The aluminium cylinder of a 53.5 cm³ air-cooled four-stroke needs a running surface for its piston. Depths are from the cylinder's deck.

- Bore 43.5 mm, for a piston with three rings, at up to 5,200 rpm.
- The cylinder's hole is 48.00 mm, 34 mm deep, with a counterbore of 53 mm, 4 mm deep.
- At the bottom of the stroke the lowest ring's lower edge is at 45.8 mm. The crank webs come up to 64.5 mm.
- A copper sealing ring, 49/52 mm and 0.5 mm thick, lies on top and must be kept central. The head presses it with 21.6 kN.
- Gas pressure peaks at about 45 bar.
- The aluminium warms by about 170 K, and the liner by more. It must not come loose.
- 50,000 engines a year, one each.

Rings need a hard-wearing surface that holds oil, so the liner is cast iron, turned from a hollow bar and ground in the bore.

Heat decides the fit. Over 170 K the aluminium outgrows the iron by 48 mm × 10.5 µm/m·K × 170 = 0.086 mm. I make the outside 48.09 mm, and the liner's extra heat adds to the grip. A lead-in at the lower end starts the press.

The length is 54.5 mm: 8.7 mm past the lowest ring and 10 mm short of the crank webs. The 2.3 mm wall sees 4.5 × 43.5 / (2 × 2.3) = 43 MPa from the gas, even without the aluminium's help.

A collar 52.8 mm across and 4 mm thick fills the counterbore. The copper ring lies straight over its seat, so the head's force compresses the collar and hardly bends it: 21.6 kN on 373 mm² is 58 MPa. A small relief below the collar clears the seat's edge. A lip 0.3 mm high, lower than the ring, centres it.

CAD program (OpenSCAD, mm):

```openscad
// Liner.

$fn = 192;

BORE = 43.5;
TIGHT = 0.03;
LINER_D = 48;
LINER_L = 54.5;
COLLAR_D = 53;
COLLAR_T = 4;
RELIEF = 0.5;  // radius of the groove at the collar's root
FIRE_RING = [49, 52];  // it lies over the collar's seat, and a lip on the liner centres it
LIP_H = 0.3;
LINER_FIT = LINER_D + 3 * TIGHT;

outer = LINER_FIT / 2;
lip = FIRE_RING[0] / 2 - 0.1;

rotate_extrude()
    polygon([
        [BORE / 2, LIP_H],
        [lip, LIP_H],
        [lip, 0],
        [COLLAR_D / 2 - 0.1, 0],
        [COLLAR_D / 2 - 0.1, -COLLAR_T],
        for (a = [90 : 15 : 270])
            [outer + RELIEF * cos(a), -COLLAR_T - RELIEF + RELIEF * sin(a)],
        [outer, 1 - LINER_L],
        [outer - 0.4, -LINER_L],
        [BORE / 2, -LINER_L]
    ]);
```
